The ankle of a prosthetic foot rocks on an axle. This part carries the axle and ties it to the foot's keel. Heights count from the floor, and x forward from the shin tube's axis.
- Keel: flat top 32 mm up, 52 mm wide, from x = −49 forward. Two M6 screws come up through it at x = −25 and 9, ending 41.4 mm up.
- Axle: 9.98 mm in diameter and 47 mm long, at x = −8, 48 mm up, fixed in this part. Flat screw heads, 14 mm across and 1.5 mm high, close its ends.
- Rocking block: 36 mm wide over its bushes, with a hub of 9.5 mm radius. At 10° each way it must land on this part, 45 mm up.
- Bumpers: 22 × 32 mm centred at x = 25, and 14 × 22 mm centred at x = −37. The rear one must come out downward.
- Load at roll-over: 3.8 kN down on the front bumper, 2.6 kN up on the axle.
- 600 a year.

The front bumper pushes down while the axle pulls up, so one stiff piece should hold both. What the two leave over, 1.2 kN down at about x = 97, still bends the keel: the yoke presses on it near its front edge, at about x = 35, and the screws keep the yoke from lifting behind that. If the front screw does so alone, it pulls with 1.2 × 62 / 26 = 2.9 kN, which an M6 screw bears easily. I mill it from 7075-T6 and anodise it, with the axle's seats masked.

The base is up to 50 mm wide, narrower toward the toe, and 13 mm thick. Its top is the deck on which the block lands at 10°. The front bumper stands in a pocket 4 mm deep, over a 9 mm floor that takes its thrust. The rear one passes through a window, so it pushes out downward once the yoke is off the keel.

Two ears, 36.2 mm apart, leave 0.1 mm at each side of the block. Each is 6.9 mm thick and carries 1.3 kN; beside the axle that is about 24 MPa. A channel between them clears the hub by 1 mm. The axle presses into 9.96 mm bores. The recesses for the screw heads stop 0.2 mm below the axle's ends, so tightening cannot pull the ears together.

The part in CadQuery (millimetres):

```python
"""Ankle yoke."""

import math
import cadquery as cq

AXLE_D, AXLE_PLAY, AXLE_TIGHT, AXLE_EDGE = 10, 0.02, 0.02, 0.3  # it runs in its bushes and is pressed into its seats
AXLE_SEAT = AXLE_D - AXLE_PLAY - AXLE_TIGHT
WAFER_H = 1.5
WAFER_SEAT = 14.4
WAFER_FREE = 0.2
FLANGE_T = 1
SIDE_PLAY = 0.1
HEAD_HALF = 25
KEEL_Z = 16
KEEL_T = 16
YOKE_Z = KEEL_Z + KEEL_T
ANKLE = (-8, 48)
ANKLE_TOP = 76
HUB_R = 9.5
ANKLE_HALF = 17
WING_FILLET = 4.2
YOKE_PLAN = [(-32, -10, 15), (6.5, -10, 15), (31.5, -11, 8), (31.5, 11, 8), (6.5, 10, 15), (-32, 10, 15)]
YOKE_HALF, YOKE_DECK, YOKE_FLOOR, YOKE_CHANNEL, CHANNEL_R = HEAD_HALF, 45, 37.5, 12, 3.5
YOKE_GAP = ANKLE_HALF + FLANGE_T + SIDE_PLAY
TOE, HEEL = 1, -1
PADS = {TOE: (33, 22, 32, 0.3), HEEL: (29, 14, 22, 0.9)}
PAD_R, PAD_TIGHT = 5, 0.1  # the heel bumper stands on the keel, in a window of the yoke, and pushes out downward once that is unscrewed
TOE_POCKET = 4  # the toe bumper stands in the yoke, which takes its thrust and the axle's pull; it levers out with the block tipped back
KEEL_SCREW = 6
KEEL_SCREWS = [ANKLE[0] + way * 17 for way in PADS]


def belt(plane, corners):
    """A closed line on a workplane that runs anticlockwise round circles (x, y, radius): 0 is a sharp corner, a negative radius a hollow one."""
    ways = [math.atan2(b[1] - a[1], b[0] - a[0]) - math.acos((a[2] - b[2]) / math.dist(a[:2], b[:2])) for a, b in zip(corners, [*corners[1:], corners[0]])]
    on = lambda c, way: (c[0] + c[2] * math.cos(way), c[1] + c[2] * math.sin(way))
    line = plane.moveTo(*on(corners[0], ways[-1]))
    for k, c in enumerate(corners):
        sweep = math.copysign(((ways[k] - ways[k - 1]) * math.copysign(1, c[2])) % math.tau, c[2])
        if c[2]:
            line = line.threePointArc(on(c, ways[k - 1] + sweep / 2), on(c, ways[k]))
        if k < len(corners) - 1:
            line = line.lineTo(*on(corners[k + 1], ways[k]))
    return line.close()


def fork_seat(pivot, half):
    """The room of an axle through a fork of that half width, and of its two screw heads, with a lead-in at each mouth."""
    seat = half - WAFER_H - WAFER_FREE
    end = seat + 2 * WAFER_H
    axle_r, head_r = AXLE_SEAT / 2, WAFER_SEAT / 2
    side = [(axle_r, seat - AXLE_EDGE), (axle_r + AXLE_EDGE, seat), (head_r, seat), (head_r, end), (0, end)]
    return (
        cq.Workplane("XY", origin=(pivot[0], 0, pivot[1]))
        .polyline([(r, -y) for r, y in reversed(side)] + side)
        .close()
        .revolve(360, (0, 0), (0, 1))
    )


def yoke_outline():
    x, foot = ANKLE[0], HUB_R + WING_FILLET + 0.5
    return [(x - 50, YOKE_Z, 0), (x + 50, YOKE_Z, 0), (x + 50, YOKE_DECK, 0), (x + foot, YOKE_DECK + WING_FILLET, -WING_FILLET), (*ANKLE, HUB_R),
            (x - foot, YOKE_DECK + WING_FILLET, -WING_FILLET), (x - 50, YOKE_DECK, 0)]


def rounded_block(long, wide, height, r):
    """A block that stands on z = 0, with its upright edges rounded."""
    return cq.Workplane("XY").box(long, wide, height, centered=(True, True, False)).edges("|Z").fillet(r)


def pad_place(way):
    """Where a foot bumper stands: the toe's in its pocket, the heel's on the keel."""
    return (ANKLE[0] + way * PADS[way][0], 0, YOKE_DECK - TOE_POCKET if way == TOE else YOKE_Z)


def pad_room(way, less=0.0):
    _, long, wide, _ = PADS[way]
    return rounded_block(long - less, wide - less, YOKE_DECK - YOKE_Z, PAD_R - less / 2).translate(pad_place(way))


def channel():
    """The room between the yoke's ears for the block's hubs."""
    return rounded_block(2 * YOKE_CHANNEL, 2 * YOKE_GAP, ANKLE_TOP, CHANNEL_R).translate((ANKLE[0], 0, YOKE_FLOOR))


yoke = (
    belt(cq.Workplane("XY", origin=(0, 0, YOKE_Z)), YOKE_PLAN)
    .extrude(ANKLE_TOP)
    .intersect(belt(cq.Workplane("XZ"), yoke_outline()).extrude(2 * YOKE_HALF, both=True))
    .cut(cq.Workplane("XY", origin=(0, 0, YOKE_DECK)).box(100, 2 * YOKE_GAP, ANKLE_TOP, centered=(True, True, False)))
    .cut(channel())
)
for way in PADS:
    yoke = yoke.cut(pad_room(way, PAD_TIGHT))
yoke = yoke.cut(
    cq.Workplane("XY", origin=(0, 0, YOKE_Z))
    .pushPoints([(x, 0) for x in KEEL_SCREWS])
    .circle(KEEL_SCREW / 2)
    .extrude(YOKE_DECK - YOKE_Z)
)
yoke = yoke.cut(fork_seat(ANKLE, YOKE_HALF))

result = yoke
```
